As the left wall of a −80 °C freezer chamber, this part joins a folded stainless sheet 0.61 mm thick and carries one side of two shelves, which can be set at heights 12.5 apart. From the chamber's front edge and floor, the folded sheet's inner profile runs 625 up, 459.9 back, down to a ledge 230 up, forward to a step 239.9 back, and down to the floor. Shelf clips 5 wide, with hooks 6.5 high, hang 43.9 and 449.9 back, from 246.5 to 596.5 up; each carries 56 N and props its toe on the wall 14 to 15.5 below its seat. Cooling tubes lie outside between 78 and 406 back, a plastic frame laps the outside of the front edge by 17.5, and the inside is wiped with detergent and 70% ethanol; 2,000 a year.

Every fold of the chamber is in the neighbouring sheet, so this wall stays flat and needs only the laser. It is 0.61 stainless 304, which welds to its neighbour and withstands thaw water and ethanol.

Except at the front, the outline is 0.61 larger than the chamber's inner profile. It covers the cut edge of the folded sheet and ends flush with its outside, so the seam can be welded from there.

Two columns of 29 slots take the clips. Each slot is 5.6 × 8: a 5 wide clip has 0.6 of play, and its 6.5 high hook passes with 1.5 to spare. At a pitch of 12.5, a web 4.5 high remains between slots, and the clip's toe lands in the middle of a web instead of falling into a slot. The load on a slot's edge is small: 56 / (5 × 0.61) = 18 MPa.

The columns stand near the shelf's corners and leave the wall between them free for the cooling tubes.

CAD program (CadQuery, mm):

```python
"""Liner left. The chamber's front edge is at y = 53.11, its floor at z = 103."""

import cadquery as cq

SKIN = 0.61
FRONT = 50
ROOM_LOW = 103
ROOM_TOP = 728
ROOM_BACK = 513
STEP_Y = 293
STEP_Z = 333
BREAKER_T = 2.5
LINER_Y = FRONT + SKIN + BREAKER_T
SLOT_Y, SLOT_Z, SLOT_W, SLOT_H, SLOT_PITCH, SLOTS = (97, 503), 349.5, 5.6, 8, 12.5, 29


def chamber_outline(grow=0):
    """The liner from the side, (y, z), with its step over the compressor bay."""
    return [(LINER_Y, ROOM_TOP + grow), (ROOM_BACK + grow, ROOM_TOP + grow), (ROOM_BACK + grow, STEP_Z - grow),
            (STEP_Y + grow, STEP_Z - grow), (STEP_Y + grow, ROOM_LOW - grow), (LINER_Y, ROOM_LOW - grow)]


wall = (
    cq.Workplane("YZ")
    .polyline(chamber_outline(SKIN))
    .close()
    .pushPoints([(y, SLOT_Z + SLOT_H / 2 + k * SLOT_PITCH) for y in SLOT_Y for k in range(SLOTS)])
    .rect(SLOT_W, SLOT_H)
    .extrude(SKIN)
)

result = wall
```
